The wire drive of a MIG feeder is at welding voltage, up to 113 V DC with no arc. Its case is earthed. This piece goes between them.

Zero is the middle of the four M6 screws, which stand on a 199 × 48 mm rectangle. Below are two aluminium bars at earth, each 14 wide, running across under the screw pairs. Above is the drive's aluminium foot, 217 × 66 and centred on the same point, with its underside 4 mm above the bars. Bushes already insulate the screws from the foot. The case leaves 300 mm of length, and at least 63 mm to each side of the centre.

The piece carries 3.2 kg of shaking drive and the full clamping force of the screws. Metal dust from the wire settles on it. 400 a year.

It has to insulate and also carry screw clamping without creeping, or the drive works loose. A soft plastic would creep. Phenolic laminate stays hard under load and insulates well, and a 4 mm sheet fills the gap exactly.

The risk is not breakdown through the sheet but a track of metal dust round its edge. So the plate is larger than the foot: 229 × 78 mm, which leaves a 6 mm border on all four sides. With the 4 mm edge, a current has 10 mm of surface to cross there.

Four plain 6.6 mm holes let the M6 pass. The plate bridges the space between the bars and needs no ribs, because the drive's own foot lies flat on it. It is routed from sheet, with R4 corners, and its holes are drilled. A laser would leave char, which can conduct, on the edges and also down the holes, where sanding doesn't reach and only the sheet's 4 mm lie between the drive's side and the bars.

CAD program (FreeCAD, mm):

```python
"""Drive insulator. With the four upper bushes it keeps the welding voltage of wire and drive off the case.
The middle of its four screws is at x = -49.5, y = 0, and its underside, which lies on the bars, at z = 0."""

import FreeCAD as App
import Part
from FreeCAD import Vector

M6_CLEAR = 6.6
BAR_X = (-149, 50)
DRIVE_INSULATION = 4
FEEDER_SPOTS = [(x, y) for x in BAR_X for y in (-24, 24)]

thick = DRIVE_INSULATION
part = Part.makeBox(BAR_X[1] - BAR_X[0] + 30, 78, thick, Vector(BAR_X[0] - 15, -39, 0))
upright = [e for e in part.Edges if e.BoundBox.ZLength > thick / 2]
part = part.makeFillet(4, upright)

cuts = [Part.makeCylinder(M6_CLEAR / 2, thick + 1, Vector(x, y, -0.5)) for x, y in FEEDER_SPOTS]

result = part.cut(cuts)
Part.show(result)
```
